- One of two identical, opposed fingers of a robot's gripper.
- Datum: its pivot, a fixed Ø6 pin; x toward the tip, y away from the gripper's centre line, which lies at y −24 mm.
- Drive: two links, each 2.5 mm thick, 9 mm wide and 16 mm between pins, one on either side, pull toward −x on a Ø4 pin at x −4, y −13. The finger swings about 39° open.
- Palm: finger and links work in a slot 18.4 mm wide.
- Pads: four of rubber, 24 × 18 × 3 mm. The two fingers' tip pads meet on the centre line when shut.
- Must hold flat parcels and round objects of about 30 mm.
- Reach: at least 110 mm.
- Load: 150 N at the tip.
- Outdoors; 50 a year.

A tip load of 150 N at 114 mm is 17 N m on the pivot, and the links answer it with 1.3 kN at a 13 mm lever. The pins' holes feel that most, so the finger is 7075, anodised. The pivot hole is reamed to slide, and the link pin's hole to press.

It is 18 mm thick, to back the pads' full width. Round the link pin both sides are milled down to 12 mm, which leaves 3.2 mm for each link inside the slot.

The inner edge is four flats, one for each pad. The tip flat lies parallel to the centre line, for flat things. The others step back and form a hollow about 30 mm wide with the opposite finger, for round ones. Five holes lighten it. At the first, 22 mm from the pivot, the section is 17 mm high and sees about 17 MPa.

The part in FreeCAD (millimetres):

```python
"""Finger. Its pivot, the brief's datum, lies here at x 400, y 24; y 0 is the gripper's centre line."""

import math
import FreeCAD as App
import Part
from FreeCAD import Vector

HAND_L = 514
PIVOT_X, PIVOT_Y, FINGER_T, TAIL_T = 400, 24, 18, 12
CRANK_PIN = (396, 11)
FINGER_HOLES = ((422, 26.5, 7), (440, 26, 7), (458, 22.5, 7), (476, 16, 7), (494, 9.5, 5))
PAD_T = 3
JAW = ((HAND_L, PAD_T), (488, PAD_T), (464, 14), (438, 18), (PIVOT_X + 6, 17))  # a finger's inner face: four flats, each with a pad
PIN_HOLE = {3: 2.98, 4: 3.97, 6: 5.97, 8: 7.97}  # reamed undersize for pressed pins
SLIP_HOLE = {3: 3.02, 4: 4.03, 6: 6.03}  # reamed for pins that turn or slide
SIDES = (-1, 1)


def polygon(corners):
    """A face through corners (x, y); a third number rounds the corner, or chamfers it if negative."""
    ways = []
    for before, here, after in zip(corners[-1:] + corners, corners, corners[1:] + corners[:1]):
        p, size = Vector(*here[:2]), here[2] if len(here) > 2 else 0
        a, b = (Vector(*before[:2]) - p).normalize(), (Vector(*after[:2]) - p).normalize()
        half = a.getAngle(b) / 2
        back = size / math.tan(half) if size > 0 else -size
        crown = p + (a + b).normalize() * (size / math.sin(half) - size) if size > 0 else None
        ways.append((p + a * back, crown, p + b * back, size))
    edges = []
    for (start, crown, end, size), following in zip(ways, ways[1:] + ways[:1]):
        if size > 0:
            edges.append(Part.Arc(start, crown, end).toShape())
        elif size < 0:
            edges.append(Part.LineSegment(start, end).toShape())
        edges.append(Part.LineSegment(end, following[0]).toShape())
    return Part.Face(Part.Wire(edges))


def make_finger():
    x, y = CRANK_PIN
    profile = polygon([(PIVOT_X - 8, PIVOT_Y + 8, 7), (440, 36, 80), (478, 27, 80), (HAND_L, 9, 2), *JAW[:2], *((*p, 5) for p in JAW[2:]),
                       (x + 3, y - 5, 4), (x - 5, y - 4, 4)])
    finger = profile.translated(Vector(0, 0, -FINGER_T / 2)).extrude(Vector(0, 0, FINGER_T))
    tail = polygon([(PIVOT_X - 20, 0), (PIVOT_X + 20, 0), (PIVOT_X + 20, 8), (PIVOT_X - 20, 27)])
    for side in SIDES:
        room = tail.translated(Vector(0, 0, side * TAIL_T / 2)).extrude(Vector(0, 0, side * 4))
        finger = finger.cut(room)  # room for the links
    for u, v, d in ((PIVOT_X, PIVOT_Y, SLIP_HOLE[6]), (x, y, PIN_HOLE[4]), *FINGER_HOLES):
        finger = finger.cut(Part.makeCylinder(d / 2, FINGER_T + 2, Vector(u, v, -FINGER_T / 2 - 1)))
    return finger


result = make_finger()
Part.show(result)
```
